- Removable top of a vacuum vessel, through which heating rods are changed while it stays bolted down.
- Datum: its centre, x right, y rearward.
- It lies on a rim of 776 x 694 with an opening of 714 x 632. The rim holds a cord seal and 22 M8 threads, 11 in from the edge: seven across, six deep.
- Rods 25 across stand at x ±225, five a side, from y -224 every 91. Their live ends reach the lid's underside. They lift out with cross pins 44 long.
- Round each row a port rim, 80 x 480 inside, is welded on top, centred at y -20.
- Two bars, 640 long and 50 high, run rearward on top at x ±90.
- Exhaust socket, spigot 33.8: y 25. Relief valve socket, spigot 21.8: y 170. Both at x 0.
- Vacuum loads it with 0.1 MPa, at 1.5 times under yield.
- 60 a year.

Flatness below and stiffness above decide this plate. It is laser cut from 9.53 S235. Rims, bars and sockets are welded on top, and then the underside is milled until 8 remains. Milled before welding, it would warp and no longer seat on the rim.

Without bars, 8 would not do: 0.308 x 0.1 x 632² / 8² gives at least 192 MPa, where S235 allows 157. Between bars 180 apart the stress is 0.5 x 0.1 x 180² / 8² = 25 MPa. Outside them it is higher, as the port openings cut the plate there. Taken as a free arm from the bar to the port's middle, 135 long, it bears 3 x 0.1 x 135² / 8² = 85 MPa, still under 157.

The two openings are 80 x 480, like the port rims round them. They leave 27 beside the live rod ends and 23 in front of the first. A rod's 44 pin passes with 18 a side.

The seal's groove is in the rim, so the lid needs only a plain face. Its 22 bolt holes are 9 for M8. Holes of 34 and 22 locate the sockets. The welded lid is to be proof tested.

CAD program (CadQuery, mm):

```python
"""Lid."""

import cadquery as cq

CLEAR = {3: 3.4, 4: 4.5, 5: 5.5, 6: 6.6, 8: 9, 10: 11}  # clearance holes, ISO 273
DEPTH = 750
FLUE_Y = DEPTH / 2
VESSEL_Y = 3
OPENING_R = 5
LID = (776, 694)
LID_EDGE = 11
LID_BOLTS = (7, 6)
LID_Y = VESSEL_Y + LID[1] / 2
LID_T = 8
WELL = (80, 480, 88)
WELL_Y = 330
SOCKET = (30, 24, 22, 16, 19)
BIG_SOCKET = (45, 28, 34, 25, 24)
RELIEF_AT = (0, 520)
ROD_X = 225
SIDES = (-1, 1)


def grid(dx, dy, nx=2, ny=2):
    return [((i - (nx - 1) / 2) * dx, (j - (ny - 1) / 2) * dy) for i in range(nx) for j in range(ny)]


def bolt_ring(plate, edge, count):
    """Evenly spaced places round the rim of a rectangular plate."""
    w, h = plate[0] - 2 * edge, plate[1] - 2 * edge
    return [(x, y) for x, y in grid(w / (count[0] - 1), h / (count[1] - 1), *count) if abs(x) > w / 2 - 1 or abs(y) > h / 2 - 1]


def bolted_plate(size, edge, count, hole, t):
    return (
        cq.Workplane("XY")
        .box(*size, t, centered=(True, True, False))
        .edges("|Z")
        .fillet(OPENING_R)
        .faces(">Z")
        .workplane(origin=(0, 0, t))
        .pushPoints(bolt_ring(size, edge, count))
        .hole(hole)
    )


wells = (
    cq.Workplane("XY", origin=(0, -LID_Y, 0))
    .pushPoints([(side * ROD_X, WELL_Y) for side in SIDES])
    .rect(*WELL[:2])
    .extrude(LID_T)
    .edges("|Z")
    .fillet(OPENING_R)
)

sockets = (
    cq.Workplane("XY", origin=(0, -LID_Y, 0))
    .moveTo(0, FLUE_Y)
    .circle(BIG_SOCKET[2] / 2)
    .moveTo(*RELIEF_AT)
    .circle(SOCKET[2] / 2)
    .extrude(LID_T)
)

result = bolted_plate(LID, LID_EDGE, LID_BOLTS, CLEAR[8], LID_T).cut(sockets).cut(wells)
```
